Please design the half core for a 100 kHz power transformer. Two identical halves meet face to face inside a wound coil former and close the flux loop through its bore and round both sides.

Take heights from the mating plane and widths from the bore's axis. The bore is 13.0 mm. The former reaches 14.2 mm from the plane, and its round flanges are up to 29.1 mm across. Spring clips bear on the outside at 19.8 ±0.2 mm from the plane, with up to 60 N. Overall length is 38.2 to 40 mm, depth 12.8 mm at most.

Every section of the flux path needs 101 mm² on the smallest piece. An ungapped pair must give 2,250 to 3,750 nH per turn squared and lose under 1.9 W at 0.1 T and 100 °C. Resting on its outer legs, a half takes 100 N mid-back. Range -40 to 125 °C; 1,000,000 a year.

High inductance with low loss at 100 kHz points to manganese-zinc ferrite. At a million a year it is dry pressed along the post and sintered, and only the mating faces are ground.

The post is 12.5 ±0.3 mm, so the largest still enters the bore, and has 122.7 mm². Legs hollowed on a 30 mm circle clear the flanges after firing scatter. With a length of 39.2 mm the pair of legs matches the post, and keeps about 103 mm² at worst. The window is 14.6 mm deep, leaving a 5.2 mm back with 62.9 mm² on each side of the post.

Post and legs end in one plane, each face within ±0.005 mm, because 0.01 mm of air already takes a 3,000 nH pair to about 2,510.

For the die, the back's sides lean in 6° above a 1 mm straight band, and 1 mm bevels remove the sharp leg tips. Root fillets stay at R0.3 to clear the former. The 100 N load needs a test.

The part in CadQuery (millimetres):

```python
"""Core half. Back, round post and two hollow legs; before grinding, post and legs are taller.

It stands on its back: Z = 0 is the underside, and the mating plane is at Z = HEIGHT.
"""

from math import radians, sqrt, tan
import cadquery as cq

LENGTH = 39.2  # 38.2 to 40; the two legs together have the post's section, 123 mm2
DEPTH = 12.5
HEIGHT = 19.8  # post and legs end in one plane
POST_D = 12.5  # enters the former's bore of 13.0
WINDOW_D = 30  # 29.3 at least, to clear the former's flanges
WINDOW_H = 14.6  # 28.4 at least for a pair, to clear the former's length
BACK_H = HEIGHT - WINDOW_H  # above a plain, flat underside
BACK_LAND = 1  # straight band above the underside, flush with post and legs
BACK_DRAFT = 6
BACK_W = DEPTH + 2 * BACK_LAND * tan(radians(BACK_DRAFT))  # before the sides are flattened
BACK_EDGE_R = 0.8
ROOT_R = 0.3
CORNER_R = 0.9
TIP_BEVEL = 1  # at 45 degrees
TIP_R = 0.3
TIP_Y = DEPTH / 2 - TIP_BEVEL
TIP_X = sqrt((WINDOW_D / 2) ** 2 - TIP_Y ** 2)
height = HEIGHT

# Back, with drafted sides and rounded edges along the window floors
back_top_w = BACK_W - 2 * BACK_H * tan(radians(BACK_DRAFT))
back = (
    cq.Workplane("YZ")
    .polyline([
        (-BACK_W / 2, 0),
        (BACK_W / 2, 0),
        (back_top_w / 2, BACK_H),
        (-back_top_w / 2, BACK_H),
    ])
    .close()
    .extrude(LENGTH / 2, both=True)
    .edges("|X").edges(">Z")
    .fillet(BACK_EDGE_R)
)

# Outer legs, hollow about the post, with a bevel that runs out from each tip
bevel_end_y = TIP_Y + LENGTH / 2 - TIP_X
legs = (
    cq.Workplane("XY")
    .moveTo(TIP_X, -TIP_Y)
    .threePointArc((WINDOW_D / 2, 0), (TIP_X, TIP_Y))
    .lineTo(LENGTH / 2, bevel_end_y)
    .lineTo(LENGTH / 2, -bevel_end_y)
    .close()
    .extrude(height)
    .edges("|Z").edges("<X")
    .fillet(TIP_R)
    .mirror("YZ", union=True)
)

# Centre post
post = cq.Workplane("XY").circle(POST_D / 2).extrude(height)

# Root fillets, wherever post and legs meet the back
core = (
    back.union(legs)
    .union(post)
    .edges()
    .filter(lambda e: ROOT_R <= e.Center().z <= BACK_H + ROOT_R)
    .fillet(ROOT_R)
)

# Flat sides of the legs and the band below the draft, and rounded outer corners
outline = (
    cq.Workplane("XY")
    .box(LENGTH, DEPTH, height, centered=(True, True, False))
    .edges("|Z")
    .fillet(CORNER_R)
)

result = core.intersect(outline)
```
